We need the four long sides of an eight-sided trolley frame that carries a 1,180 kg spacecraft. Eight a year.

Measure from the trolley's centre. The outer face stands 450 mm out and is 688 mm long between corners. At each end the frame turns 45 degrees into a short corner beam, which will copy your section. Castor pads lie under both ends, their tops 200 mm above the floor. A 5 mm platform plate lies on top; its upper face may be at most 280 mm above the floor.

A cradle ring stands on that plate, its wall between radii 410 and 416 mm, and crosses your beam at mid-length. It brings 2.9 kN there, and twice that when an uneven floor unloads two castors. Indoor use, pushed by hand.

The beam bends between two supported ends, with the load in the middle: 5.8 kN × 0.688 m/4 = 1.0 kN·m. A box section also resists the twist, since the ring bears near its inner edge.

I take 40 × 60 mm tube with a 4 mm wall in S235 steel. With its rounded corners the section modulus is about 10,700 mm³, so the stress is 93 MPa, well under yield at 235. The 40 mm width brings the inner face to radius 410, level with the inside of the ring's wall. The tube's corner is rounded by 6 mm, so its flat top starts only at radius 416, and the plate carries the wall over the rounding: 5.8 kN on a lever of at most 6 mm, spread over some 100 mm of 5 mm plate, gives 84 MPa, which mild steel bears. Anything narrower lengthens that lever. With 60 mm of height the plate's top comes to 265 mm.

Both ends are sawn at 22.5 degrees, half the frame's turn, so equal sections meet edge to edge. The long side measures 688 mm and the short side 655. Sawing needs no tooling. The frame is welded first and painted afterwards.

The model, in build123d:

```python
"""Side beam. The origin is on the tube's axis at one end; x runs along the beam, +y out of the trolley, z up. The trolley's centre lies at x = 336, y = -430."""

import math
from build123d import *

PITCH = {3: 0.5, 4: 0.7, 5: 0.8, 6: 1, 8: 1.25, 10: 1.5, 12: 1.75, 24: 1.5}  # ISO 261
SINK_D = 18  # ISO 10642 M8
TUBE_CORNER = 1.5  # outer radius of box tube, in walls


def tan(angle):
    return math.tan(math.radians(angle))


TROLLEY_HALF = 450
TROLLEY_CORNER = 150
BEAM_W = 40
BEAM_H = 60
BEAM_T = 4
TROLLEY_SIDE = 2 * TROLLEY_HALF - TROLLEY_CORNER * math.sqrt(2)


def drill(holes):
    """Cuts the holes into the piece that is being built. Blind ones end in the drill's point."""
    for places, d, depth, kind in holes:
        core = d - PITCH[d] if kind == "blind tap" else d
        floor = depth + 2 * PITCH[d] if kind == "blind tap" else depth
        outline = [(0, 0.2), (d / 2, 0.2), (d / 2, -depth), (0, -depth)]
        if kind == "sink":
            outline[1:2] = [(SINK_D / 2 + 0.2, 0.2), (d / 2, (d - SINK_D) / 2)]
        if kind.startswith("blind"):
            outline[3:] = [(core / 2, -depth), (core / 2, -floor), (0, -floor - 0.3 * core)]
        tool = Solid.revolve(meridian(dict.fromkeys(outline)), 360, Axis.Z)
        add([tool.moved(place) for place in places], mode=Mode.SUBTRACT)


def meridian(points):
    return Face(Wire.make_polygon([(r, 0, z) for r, z in points]))


SIDE_BEAM_L, CORNER_BEAM_L = [length - BEAM_W * tan(22.5) for length in (TROLLEY_SIDE, TROLLEY_CORNER)]
width = BEAM_W
high = BEAM_H
wall = BEAM_T
length = SIDE_BEAM_L
mitre = 22.5
holes = ()

over = width / 2 * tan(mitre)
with BuildPart() as piece:
    with BuildSketch(Plane.YZ.offset(-over)):
        RectangleRounded(width, high, TUBE_CORNER * wall)
        RectangleRounded(width - 2 * wall, high - 2 * wall, (TUBE_CORNER - 1) * wall, mode=Mode.SUBTRACT)
    extrude(amount=length + 2 * over)
    if mitre:
        split(bisect_by=Plane((0, 0, 0), z_dir=(1, tan(mitre), 0)))
        split(bisect_by=Plane((length, 0, 0), z_dir=(-1, tan(mitre), 0)))
    drill(holes)

result = piece.part
```
